The inner half of a magnetic coupling runs under water and turns a moulded plastic impeller on a fixed 6.4 mm spindle. A ring with a 44.8 mm bore, 32 mm long, drives it with eight poles through a plastic cup, whose inside narrows to 39.2 mm at the floor. Between the impeller's rear thrust face and its vanes there is 38.5 mm of length. The coupling must pass 0.31 N m in normal running and hold to at least 0.9 N m; the impeller must not work loose on the magnet, even after many starts. Expect fresh and salt water up to 45 °C, 3,440 rpm, and a need for 4,000 magnets a year.

Salt water rules out magnets that need a coating, so I use ferrite and let it run bare. It is pressed in a field, sintered and ground, with eight poles on the outside to match the drive ring.

The diameter is 38 mm. That leaves about 0.6 mm to the cup at its narrow end and a 3.4 mm gap to the drive ring. At 34 mm it is slightly longer than the drive ring and leaves room for plastic at both ends.

The impeller will be moulded through the magnet, so the bore is shaped to hold it. At 13 mm it leaves a 3.25 mm plastic wall round the spindle. Three round grooves carry the torque: 1.1 N m is about 56 N on each, spread over 34 mm of length.

A 1.5 mm cone at the rear and a 2 mm step round the front edge give the shrinking plastic something to pull against, so it tightens and does not rattle.

The part in build123d (millimetres):

```python
"""Driven magnet. Eight poles on the outside; three grooves key it to the hub, which shrinks on to its step and into its cone"""

from build123d import *

HUB_D = 13
DRIVEN_D = 38
DRIVEN_L = 34
DRIVEN_STEP = 2
DRIVEN_CONE = 1.5


def outline(*corners):
    """A face through corners (u, v) or (u, v, radius)."""
    with BuildSketch() as sketch:
        with BuildLine():
            Polyline([c[:2] for c in corners], close=True)
        make_face()
        for u, v, radius in (c for c in corners if len(c) == 3):
            fillet(sketch.vertices().sort_by_distance((u, v))[0], radius)
    return sketch.sketch


def turned(*corners):
    """A solid of revolution through corners (r, z) or (r, z, radius)."""
    with BuildPart() as solid:
        with BuildSketch(Plane.XZ):
            add(outline(*corners))
        revolve(axis=Axis.Z)
    return solid.part


stock = 0

bore, outer, step = HUB_D / 2, DRIVEN_D / 2, DRIVEN_L - DRIVEN_STEP
with BuildPart() as magnet:
    add(turned((bore, DRIVEN_CONE), (bore + DRIVEN_CONE + stock, -stock), (outer + stock, -stock), (outer + stock, step),
               (outer - DRIVEN_STEP, step, 0.5), (outer - DRIVEN_STEP, DRIVEN_L + stock), (bore, DRIVEN_L + stock)))
    with PolarLocations(bore - 0.2, 3):
        Hole(1.5)

result = magnet.part
```
